A mecanum wheel's hub comes in two halves, and this one, on the robot's side, takes the drive of up to 73 mN m and one end of nine roller pins, with up to 44 N on a roller. Take z from the wheel's middle plane toward the robot: an 8 mm hexagon coupler ends at z 0 and comes out of a fixed sleeve, 9.6 mm across, whose end is at z 4.8; the rollers, 9 x 21 on pins of 1.5 x 24.4, sit on a radius of 18.5 every 40°, and the one at angle 0 leans 45° toward -y as z grows. The outer half meets it at z 0, with 2.45 mm holes 1.6 deep at radius 9.4 and ±60°, three screw holes at radius 8.3 from angle 0, and a gate mark up to 0.5 mm high at radius 8.3 and 180°; the floor is 23 mm from the axle, and 8,000 halves a year are needed.

Drive comes in through the hexagon, so the middle of this half is a socket, 8.2 mm across flats, in a boss 4.4 mm deep. It stops 0.4 mm short of the fixed sleeve, and a conical mouth guides the coupler in. Round the boss the hub is hollow, about 24 mm across, which gives the sleeve and the screw heads room.

ABS is strong enough for such a small torque, and the part moulds along the axle without slides. The pins' seats open toward the other half, so the pins are laid in and shut in, with no press fit.

Two pegs, 2.4 mm in diameter and 1.5 mm long, centre the halves and set their angle; otherwise the two ends of each pin would not line up. Three screws pass through a 2.2 mm web. A shallow pocket, 0.6 mm deep, swallows the outer half's gate mark, so the faces close fully.

The model, in CadQuery:

```python
"""Inner hub left hand."""

import math
import cadquery as cq

DRAFT, CORE_DRAFT = 1, 0.75  # degrees: on faces that show, and on bosses and ribs
SHUT_OFF = 3  # degrees: seams and notches along which the mould's halves shut on each other
VESTIGE = 0.6
PLAY = 0.2  # between mouldings that go into each other
LEAD_IN = 0.3
SMALL_CLEAR = 2.4
WHEEL_R = 23
COUPLER_AF = 8
ROLLERS, ROLLER_ANGLE = 9, 45
ROLLER_PITCH_R = 18.5
ROLLER_L = 21
ROLLER_PLAY = 0.25
PIN_D, PIN_SLIP, PIN_GRIP, PIN_CHAMFER, PIN_END_PLAY = 1.5, 0.1, 1.6, 0.2, 0.3
SEAT_CORNER, SEAT_FLARE, SEAT_FLARE_H = 0.6, 0.25, 0.7  # a pin's seat, and the lead-in at its mouth
LUG_FACE, LUG_T = ROLLER_L / 2 + ROLLER_PLAY, 2.7
PIN_L = 2 * (LUG_FACE + PIN_GRIP) - PIN_END_PLAY
HUB_Z, FLANGE_Z, HUB_R, FLANGE_R, BORE_R = 10.5, 6.6, 13.4, 18, 12.3
LUG_OUTLINE = [(14, 3.4), (21.3, 5.9), (19, 11.4), (10, 11.4)]  # radial, tangential; the tips clear the floor by 1
LUG_TIP_R = 2.6
SCALLOP_START, SCALLOP_SLOPE = 11, 28
RELIEF = [(13.9, FLANGE_Z), (16.4, 9.9)]  # radial, axial: room for the roller's end
INNER_WEB = 2.2
HEX_BOSS_D = 11.6
HEX_BOSS_L = 4.4
HUB_SCREWS = 3
HUB_SCREW_R = 8.3
HUB_PEG_D = 2.4
HUB_PEG_L = 1.5
HUB_PEG_R = 9.4
HUB_PEG_ANGLE = 60
HUB_GATE, HUB_GATE_POCKET = (-HUB_SCREW_R, 0), 3  # the outer half's gate, and its pocket in the inner half


def tan(degrees):
    return math.tan(math.radians(degrees))


def beyond(plane, offset=0):
    """All the space that matters on the normal's side of a plane, moved out by offset."""
    return cq.Workplane(plane).workplane(offset=offset).rect(100, 100).extrude(100)


def around(part):
    """A copy of the part for each roller."""
    return cq.Workplane("XY").polarArray(0, 0, 360, ROLLERS).eachpoint(lambda loc: part.val().moved(loc))


def turned(*profile):
    """A solid of revolution about z through points (radius, z)."""
    return cq.Workplane("XZ").polyline(profile).close().revolve(360, (0, 0, 0), (0, 1, 0))


def post(d, root_z, tip_z, draft=CORE_DRAFT):
    """A round boss or cored hole on the z axis: d at its tip, wider toward its root."""
    root_r = d / 2 + abs(tip_z - root_z) * tan(draft)
    return turned((0, root_z), (root_r, root_z), (d / 2, tip_z), (0, tip_z))


def peg(d, length):
    """A locating peg that hangs from z = 0, with its lead-in."""
    return turned((0, -length), (d / 2 - LEAD_IN, -length), (d / 2, LEAD_IN - length), (d / 2, 0), (0, 0))


def roller_plane():
    """The first roller's middle plane in its wheel; the normal is the roller's axis."""
    return cq.Plane((ROLLER_PITCH_R, 0, 0), (1, 0, 0), (0, tan(ROLLER_ANGLE), 1))


def flange_outside():
    """A hub's flange: a ring with a lug for each roller, and a scallop behind each lug."""
    outline = (
        cq.Sketch()
        .polygon(LUG_OUTLINE + LUG_OUTLINE[:1])
        .vertices(">X or >>X[-2]")
        .fillet(LUG_TIP_R)
    )
    lug = (
        cq.Workplane("XY", origin=(0, 0, FLANGE_Z))
        .placeSketch(outline)
        .extrude(HUB_Z - FLANGE_Z, taper=SHUT_OFF)
    )
    slope = cq.Plane((SCALLOP_START, 0, HUB_Z), (0, 1, 0), (tan(SCALLOP_SLOPE), 0, 1))
    scallop = (
        cq.Workplane("XY", origin=(SCALLOP_START, 10, FLANGE_Z))
        .box(14, 8, 6, centered=(False, True, False))
        .intersect(beyond(roller_plane(), LUG_FACE + LUG_T))
        .intersect(beyond(slope))
    )
    return post(2 * FLANGE_R, FLANGE_Z, HUB_Z, SHUT_OFF).union(around(lug)).cut(around(scallop))


def hub_body():
    """Drum and flange of a hub half, with the lugs' faces square to the rollers and a pin's seat in each."""
    relief = (
        cq.Workplane("XZ")
        .polyline([
            RELIEF[0],
            (WHEEL_R + 2, FLANGE_Z),
            (WHEEL_R + 2, HUB_Z + 1),
            (RELIEF[1][0], HUB_Z + 1),
            RELIEF[1],
        ])
        .close()
        .extrude(-LUG_FACE)
        .cut(beyond(roller_plane(), LUG_FACE))
    )
    return (
        flange_outside()
        .cut(around(relief))
        .cut(around(pin_seat()))
        .union(post(2 * HUB_R, FLANGE_Z, 0, DRAFT))
    )


def pin_seat():
    """Opens toward the other half, so that it is moulded along the axle.

    A pin's end lies between the seat's roof and its upright end wall; with both halves shut, the pin can leave in no direction.
    """
    slant, width = math.radians(ROLLER_ANGLE), PIN_D + PIN_SLIP
    end = (PIN_L / 2 - PIN_CHAMFER) * math.sin(slant) + width / 2 * math.cos(slant) + PIN_SLIP / 2
    sections = [
        cq.Sketch()
        .rect(width + 2 * flare, LUG_FACE / 2)
        .vertices()
        .fillet(SEAT_CORNER + flare)
        .moved(cq.Location(cq.Vector(ROLLER_PITCH_R, end + flare - LUG_FACE / 4, z)))
        for z, flare in ((FLANGE_Z, SEAT_FLARE), (FLANGE_Z + SEAT_FLARE_H, 0), (HUB_Z, 0))
    ]
    roof = cq.Plane((0, 0, 0), (1, 0, 0), (0, -math.cos(slant), math.sin(slant)))
    return (
        cq.Workplane("XY")
        .placeSketch(*sections)
        .loft(ruled=True)
        .cut(beyond(roller_plane(), LUG_FACE + PIN_GRIP))
        .cut(beyond(roof, width / 2))
    )


def inner_hub_bore():
    # socket for the coupler's hexagon
    socket_af = COUPLER_AF + PLAY
    corners = 1 / math.cos(math.radians(30))
    socket = (
        cq.Workplane("XY")
        .polygon(6, socket_af * corners)
        .workplane(offset=HEX_BOSS_L)
        .polygon(6, (socket_af + 2 * HEX_BOSS_L * tan(CORE_DRAFT)) * corners)
        .loft(ruled=True)
    )
    socket_lead_in = turned(
        (0, HEX_BOSS_L - 0.8), (COUPLER_AF / 2, HEX_BOSS_L - 0.8), (COUPLER_AF / 2 + 0.8, HEX_BOSS_L), (0, HEX_BOSS_L)
    )
    screws = (
        cq.Workplane("XY")
        .polarArray(HUB_SCREW_R, 0, 360, HUB_SCREWS)
        .circle(SMALL_CLEAR / 2)
        .extrude(INNER_WEB)
    )
    return (
        turned((0, INNER_WEB), (BORE_R - 0.2, INNER_WEB), (BORE_R, HUB_Z - LEAD_IN), (BORE_R + LEAD_IN, HUB_Z), (0, HUB_Z))
        .cut(post(HEX_BOSS_D, INNER_WEB, HEX_BOSS_L, DRAFT))
        .union(socket)
        .union(socket_lead_in)
        .union(screws)
    )


def inner_hub():
    hub = hub_body().cut(inner_hub_bore())
    for way in (1, -1):
        hub = hub.union(
            peg(HUB_PEG_D, HUB_PEG_L)
            .translate((HUB_PEG_R, 0, 0))
            .rotate((0, 0, 0), (0, 0, 1), way * HUB_PEG_ANGLE)
        )
    return hub.cut(post(HUB_GATE_POCKET, 0, VESTIGE, 20).translate((*HUB_GATE, 0)))


def make_inner_hub_left_hand():
    return inner_hub().mirror("XZ")


result = make_inner_hub_left_hand()
```
